Background: a drone's detachable arm plugs into half recesses in the foam of wing stub and outer wing. This piece lines one such recess, in the left stub or the right outer wing.

Datum: the joint plane and the front tube's axis; depth runs into the foam, y aft.

- Arm root: 20 mm deep, y -24 to 80.5, rounded nose, blunt tail.
- In the stub: 10 mm round tube at y 0 and 8 mm square tube at y 72, whose pitch may err by 0.8 mm. In the wing a 7.9 mm tube and a 3 x 5.9 mm bar pass instead.
- Stub socket: 15 x 6 mm housing at y 22; its ears' screws at ±11.5 mm, their seat 26.6 mm deep.
- Catch at y 46: two levers 3 mm thick, inner faces 8 mm apart and outer faces 14 mm apart at the barbs, with 1.2 mm inward barbs that must hook at 21.7 mm depth and hold a 50 N pull.
- The wing is 22 mm thick near the round tube and thins to 13 mm at the root's tail; cover the foam's edge.
- 10,000 a year.

Foam can't hold a barb or a screw, so the recess gets a hard lining. PC-ABS is tough enough for the catch to snap over and can be injection moulded, drawn along the span.

A 1.4 mm web follows the arm's root with 0.2 mm of play. Flanges run out from it along both skins, 2.4 mm thick at the joint and thinning to about 1.7. They cover a band of foam about 6 mm wide and give a large glue area.

The web has a 10.1 mm hole, which places the rib on the stub's round tube. The square tube gets a slot of 9.7 x 8.1 mm, close in height and free along the chord, so an error of pitch can't jam it. Between the catch's two slots stands a bar 7.8 mm wide. Its back is at 21.6 mm, and each barb overlaps it by 1.1 mm. Two bosses with 1.65 mm pilots take the socket's ears; in the outer wing they stay unused, which saves a second tool.

The part in build123d (millimetres):

```python
"""Right rib. Here y runs aft from the aircraft's nose and z up from the wing's trailing edge, so the front tube's axis lies at y 261, z -2.4.
The joint's plane is x = 0; depth runs along +x until the last line mirrors it to -x."""

import math
from functools import cache
from build123d import *

SUB = Mode.SUBTRACT
CHORD = 1.5  # edge land of foam mouldings, each side of the parting
INSIDE_R = 0.6
INCIDENCE = -1.8
REFLEX = 0.075  # of the thickness: the section's rear is swept up by so much, which trims the wing at its cruising lift
TRAILING_Y = 380
ARM_X = 219


def wing_row(x):
    """Span, rise, bank, leading edge, trailing edge and thickness of the straight wing."""
    return x, 0, 0, 173 + 0.197 * x, 379 + 0.01 * x, 28.5 - 0.029 * x


SADDLE_WIDEST = 275
ROOT = (20, 237, 341.5, 3.3, 6.5)
RIM = (27.5, 229.5, 348.5, 3, 6)
ROOT_PLAY, RIB_WEB = 0.2, 1.4
RIB_NOTCH = (7, 0.8)
JOINT_Z = -2.4  # the middle of the wing's section
SPAR, REAR_SPAR = (261, JOINT_Z), (333, JOINT_Z)  # y and z, as for the next two; an arm's pitching moment bends the two spars against each other
ARM_PLUG, CATCH = (283, JOINT_Z), (307, JOINT_Z)
SPAR_D = 10
REAR_SPAR_W = 8
REAR_SPAR_R = 0.8
RIB_PLAY = 0.1
SLOT_PLAY = 1.6
PLUG_W, PLUG_H, PLUG_MOUTH = 15, 6, ROOT[0] + 0.1  # XT30 (2+2) housing, and where its halves meet
PLUG_EAR = 11.5
PLUG_EAR_SEAT = 6.5
CATCH_T = 3
CATCH_GAP = 8
CATCH_SLOT = 8.6
DRAFT = 1
PILOT = 0.8  # of a thread-forming screw's diameter


def tan(angle):
    return math.tan(math.radians(angle))


def polar(r, angle):
    return r * math.cos(math.radians(angle)), r * math.sin(math.radians(angle))


def spline(points, closed=False):
    return Edge.make_spline([Vector(p) for p in points], periodic=closed, parameters=list(range(len(points) + closed)))


def ring(points):
    return Wire([spline(points, closed=True)])


def oval(half, nose, tail, widest, full_nose=2, full_tail=2, count=32):
    """Points round a streamlined outline; fullness 2 is an ellipse, 6 nearly square."""
    points = []
    for k in range(count):
        c, s = polar(1, 180 + 360 * k / count)
        n, length = (full_tail, tail - widest) if s > 0 else (full_nose, widest - nose)
        r = (abs(c) ** n + abs(s) ** n) ** (-1 / n)
        points.append((half * r * c, widest + length * r * s))
    return points


def peg(at, way, length, d, draft=0):
    """A round boss or hole of diameter d at its start, which narrows by the draft."""
    plane = Plane(at, z_dir=way)
    return Solid.make_cone(d / 2, d / 2 - length * tan(draft), length, plane) if draft else Solid.make_cylinder(d / 2, length, plane)


def pad(plane, size, radius, length, draft=0):
    """A boss or pocket with round corners, from the plane along its normal."""
    with BuildPart() as part:
        with BuildSketch(plane):
            RectangleRounded(*size, radius) if radius else Rectangle(*size)
        extrude(amount=length, taper=draft)
    return part.part


def past(plane, size=900):
    """All that lies on the side of a plane to which its normal points."""
    return Solid.make_box(2 * size, 2 * size, size).moved(plane.location * Pos(-size, -size, 0))


OUT = (1, 0, 0)


def wing_z(y):
    return (TRAILING_Y - y) * tan(INCIDENCE)


def aerofoil(c, thickness):
    """Heights of the upper and the lower skin at the share c of the chord."""
    t = 5 * (0.2969 * c ** 0.5 - 0.126 * c - 0.3516 * c ** 2 + 0.2843 * c ** 3 - 0.1036 * c ** 4) * (thickness - 1)
    sag = REFLEX * thickness * (c / 0.75) ** 3 * 4 * (1 - c)
    return 1.14 * t + CHORD * c - sag, -0.86 * t - CHORD * c - sag


def skin_z(y, side):
    """The wing's upper (1) or lower (-1) skin at the arm."""
    leading, trailing, thickness = wing_row(ARM_X)[3:]
    return wing_z(y) + aerofoil((y - leading) / (trailing - leading), thickness)[side < 0]


def saddle(outline, grow=0):
    """The outline, with draft from the joint's plane on its blunt tail."""
    half, front, rear, *fullness = outline
    return [(x, y + (y > rear - 8) * (half + grow - abs(x)) * tan(1.5)) for x, y in oval(half + grow, front - grow, rear + grow, SADDLE_WIDEST, *fullness)]


def saddle_prism(outline, grow=0):
    return Solid.extrude(Face(ring([(x, y, -25) for x, y in saddle(outline, grow)])), (0, 0, 50))


def skin_band(near, far):
    """The wing's section at the arm, grown by near at the joint's plane and by far beyond the rim."""
    sections = []
    for x, grow in ((-1, near), (29, far)):
        top, low = ([(x, y, skin_z(y, side) + side * grow) for y in range(226, 355, 8)] for side in (1, -1))
        sections.append(Wire([spline(top), Edge.make_line(top[-1], low[-1]), spline(low[::-1]), Edge.make_line(low[0], top[0])]))
    return Solid.make_loft(sections, ruled=True)


def sideways(x, spot, way=1):
    """The plane at a place (y, z) of the joint, with its normal along the span and its x along the chord."""
    return Plane((x, *spot), x_dir=(0, 1, 0), z_dir=(way, 0, 0))


@cache
def rib_channel():
    """The foam between a rib's flanges, behind its web."""
    with BuildPart() as channel:
        add(skin_band(-1.9, -1.55))
        add(saddle_prism(ROOT, ROOT_PLAY + RIB_WEB), mode=SUB)
        fillet(channel.edges(Select.LAST).filter_by(lambda edge: edge.length > ROOT[2] - ROOT[1] and edge.center().X > 0), INSIDE_R)
    return channel.part


PLUG_SCREWS = [(ARM_PLUG[0] + way * PLUG_EAR, ARM_PLUG[1]) for way in (1, -1)]


def catch_slots(x, bar, play):
    """A slot for each of the catch's levers, on both sides of a bar of that half width."""
    return [pad(sideways(x, (CATCH[0] + way * (CATCH_SLOT + bar) / 2, CATCH[1])), (CATCH_SLOT - bar, CATCH_T + play), 0, 6) for way in (1, -1)]


def spar_slot(x, play, length, draft=0):
    """Round the rear spar, from x outward: close above and below, and free along the chord."""
    return pad(sideways(x, REAR_SPAR), (REAR_SPAR_W + play + SLOT_PLAY, REAR_SPAR_W + play), REAR_SPAR_R + play / 2, length, draft)


RIB_NOSE = (ROOT[1] - ROOT_PLAY - RIB_WEB / 2, JOINT_Z)


def rib_notch():
    height, depth = RIB_NOTCH
    return pad(sideways(0, RIB_NOSE), (RIB_WEB + 2, height), 0, depth, 20)


@cache
def make_left_rib():
    """Lines a half recess; it reaches from the joint's plane toward the left tip. In a stub, its two bosses carry the arm's socket."""
    with BuildPart() as rib:
        add(saddle_prism(RIM))
        add(rib_channel(), mode=SUB)
        add(skin_band(0.5, 0.15), mode=Mode.INTERSECT)
        add([saddle_prism(ROOT, ROOT_PLAY), past(Plane.ZY), rib_notch()], mode=SUB)
        for spot in PLUG_SCREWS:
            add(peg((PLUG_MOUTH + PLUG_EAR_SEAT, *spot), (-1, 0, 0), PLUG_EAR_SEAT - 1, 4.2, -DRAFT))
            add(peg((PLUG_MOUTH + PLUG_EAR_SEAT, *spot), (-1, 0, 0), PLUG_EAR_SEAT - 1.2, 2 * PILOT + 0.05, 0.5), mode=SUB)
        add([peg((10, *SPAR), OUT, 20, SPAR_D + RIB_PLAY), spar_slot(10, RIB_PLAY, 20)], mode=SUB)
        add(pad(sideways(10, ARM_PLUG), (PLUG_W + 0.2, PLUG_H + 0.2), 0.5, 20), mode=SUB)
        add(catch_slots(ROOT[0] - 2, CATCH_GAP / 2 - 0.1, 0.4), mode=SUB)
    return rib.part


piece = make_left_rib()

result = piece.mirror(Plane.YZ)
```
